A small delivery vehicle has a ladder frame of two steel rails. This part ties them together at three stations.
- The rails' inner faces stand 510 mm apart. Each rail is 60 mm high.
- A flat deck lies on the rails, so nothing may rise above their top faces.
- At one station, two suspension dampers push up against the underside, 145 mm either side of the middle, with 5 kN each at full bump. They then lean 22° inward, and push on pins in brackets, 30 mm below the underside.
- At the other two stations, bumper supports hang from the underside, 200 mm either side of the middle.
- One part should serve all three stations.
- Road spray and salt reach it.
- 600 are needed a year.

The dampers set the section. Each pushes 4.6 kN upward, 110 mm from the nearer rail, and 1.9 kN inward, 60 mm below the member's mid-height. Taking the ends as free to turn, that bends the member with 506 + 114 = 620 N m.

A box tube 40 wide, 60 high and 2.5 mm thick has a modulus of about 7,360 mm³, which gives 84 MPa, and the inward push adds 4 MPa of compression. S235 carries these 88 MPa with a factor of about 2.7. Repeated bumps try the bracket welds: a short welded bracket bears swings of 80 MPa two million times, so it bears 88 MPa over a million times. A 40 x 40 x 2 tube would reach about 180 MPa.

The 60 mm height also matches the rails, so the top lies flush under the deck and the whole end can be welded to the rail's side. The flat underside takes the damper brackets and bumper supports without shaping.

It is sawn square to 510 mm and has no holes, so the same piece fits all three stations. It is powder-coated with the welded frame.

CAD program (FreeCAD, mm):

```python
"""Cross member. It runs along z from one end, and y is up."""

import FreeCAD as App
import Part
from FreeCAD import Vector

RAIL = (40, 60, 2.5)
SQUARE = (40, 40, 2)
RAIL_X = 275
HALF = SQUARE[0] / 2


def rounded_bar(w, h, r, length):
    bar = Part.makeBox(w, h, length, Vector(-w / 2, -h / 2, 0))
    corners = [e for e in bar.Edges if abs(e.CenterOfMass.z - length / 2) < 1e-6]
    return bar.makeFillet(r, corners)


def tube(section, length):
    """Box tube along z."""
    w, h, wall = section
    outer = rounded_bar(w, h, 2 * wall, length)
    inner = rounded_bar(w - 2 * wall, h - 2 * wall, wall, length)
    return outer.cut(inner)


result = tube(RAIL, 2 * (RAIL_X - HALF))
Part.show(result)
```
